The piston rod of a knee brake needs an end that swings on a cross pin between two ears. Datum: the pin's axis, with the rod pointing down.

- Bought lined bush: 8 mm bore, 10 mm outside, 15 mm long; it should bear at no more than 80 MPa.
- The ears stand 15.3 mm apart. A 14 mm spacer ring fills each side and covers the bush's end. The floor of the slot between the ears is 15 mm from the pin.
- The rod is 10 mm, with an M6 × 1 stud 8.1 mm long; a 0.5 mm shim, 6.1 mm inside and 10 mm outside, lies on its shoulder, which is 9.2 mm across.
- With the rod fully in, the cylinder's wiper comes within 19.1 mm of the pin.
- Push up to 7.6 kN, pull up to 3.9 kN; lower loads at every step.
- Worn outdoors and wet. Make 1,500 a year.

The push sets the bush's support and the pull sets the thread and ring. 7075 carries both at little mass. The blank is turned for its shank and thread, then the eye is milled and the piece anodised.

Two 14 mm hubs make the eye 13 mm wide at the bush. Less the lead-ins, 12.2 mm of bush is backed: 7,600 / (8 × 12.2) = 78 MPa. With only the 8.2 mm ring behind it, the pressure would be 116 MPa. The bush stands out 1 mm on each side for the spacers.

The ring's outer radius is 8.2 mm, well inside the slot's 15 mm. Ring and hubs together have about 36 mm² on each side of the hole, so the pull gives 54 MPa.

The 11.2 mm shank covers the whole shim. Under the rod's 9.2 mm shoulder the push adds at most 204 MPa to the tightening, and the alloy yields at about 500. The shank ends 17 mm below the pin, 2 mm short of the wiper. The thread is 9.1 mm deep, so the stud never bottoms.

The part in FreeCAD (millimetres):

```python
"""Rod eye."""

from math import acos, atan2, cos, sin

import FreeCAD as App
import Part
from FreeCAD import Vector

LEAD_IN = 0.4
BUSH_D = 10
SPACER_D = 14
EYE_SHANK_D = 11.2
EYE_SHANK_END = 17
EYE_W = 8.2
EYE_HUB_W = 13  # over the eye's two hubs, which back its bush


def section(profile):
    """The half section of a turned piece, from (diameter, z)."""
    points = [Vector(d / 2, 0, z) for d, z in profile]
    return Part.Face(Part.makePolygon(points + points[:1]))


def peg(at, along, d, length):
    return Part.makeCylinder(d / 2, length, Vector(*at), Vector(*along))


def slab(x0, x1, y0, y1, z0, z1):
    return Part.makeBox(abs(x1 - x0), abs(y1 - y0), abs(z1 - z0), Vector(min(x0, x1), min(y0, y1), min(z0, z1)))


def lead_in(at, along, d):
    head, hole = d + 2 * LEAD_IN, d - 1
    return Part.makeCone(head / 2, hole / 2, (head - hole) / 2, Vector(*at), Vector(*along))


UP = (0, 0, 1)
EYE_BLANK = [(0, -EYE_SHANK_END), (EYE_SHANK_D - 0.6, -EYE_SHANK_END), (EYE_SHANK_D, 0.3 - EYE_SHANK_END), (EYE_SHANK_D, -11), (19.4, -5), (19.4, 9), (0, 9)]
EYE_R = 8.2

# a thread is drawn at its major diameter
TAP_D, TAP_DEPTH = 6, 9.1
DRILL_D, DRILL_DEPTH = 5, 10.7


def eye_outline(y):
    """The ring, and the neck that runs into the shank."""
    neck_x, neck_z = EYE_SHANK_D / 2 + 0.4, -11
    neck = Vector(neck_x, y, neck_z)
    angle = atan2(neck_z, neck_x) + acos(EYE_R / (neck_x**2 + neck_z**2) ** 0.5)
    touch = Vector(EYE_R * cos(angle), y, EYE_R * sin(angle))
    corners = [Vector(-touch.x, y, touch.z), Vector(-neck_x, y, neck_z), Vector(-neck_x, y, -20), Vector(neck_x, y, -20), neck, touch]
    edges = [Part.LineSegment(a, b).toShape() for a, b in zip(corners, corners[1:])]
    edges.append(Part.Arc(touch, Vector(0, y, EYE_R), corners[0]).toShape())
    return Part.Face(Part.Wire(edges))


EYE_FLAT_END = -9

eye = section(EYE_BLANK).revolve(Vector(0, 0, 0), Vector(0, 0, 1), 360)
eye = eye.common(eye_outline(-10).extrude(Vector(0, 20, 0)))
for side in (1, -1):
    eye = eye.cut(slab(-10, 10, side * EYE_W / 2, side * 10, EYE_FLAT_END, 10))
eye = eye.fuse(peg((0, -EYE_HUB_W / 2, 0), (0, 1, 0), SPACER_D, EYE_HUB_W)).removeSplitter()

eye = eye.cut(peg((0, -10, 0), (0, 1, 0), BUSH_D, 20))
eye = eye.cut(peg((0, 0, -EYE_SHANK_END - 0.01), UP, DRILL_D, DRILL_DEPTH + 0.01))
eye = eye.cut(peg((0, 0, -EYE_SHANK_END - 0.01), UP, TAP_D, TAP_DEPTH + 0.01))
for side in (1, -1):
    eye = eye.cut(lead_in((0, side * EYE_HUB_W / 2, 0), (0, -side, 0), BUSH_D))

result = eye.removeSplitter()
Part.show(result)
```
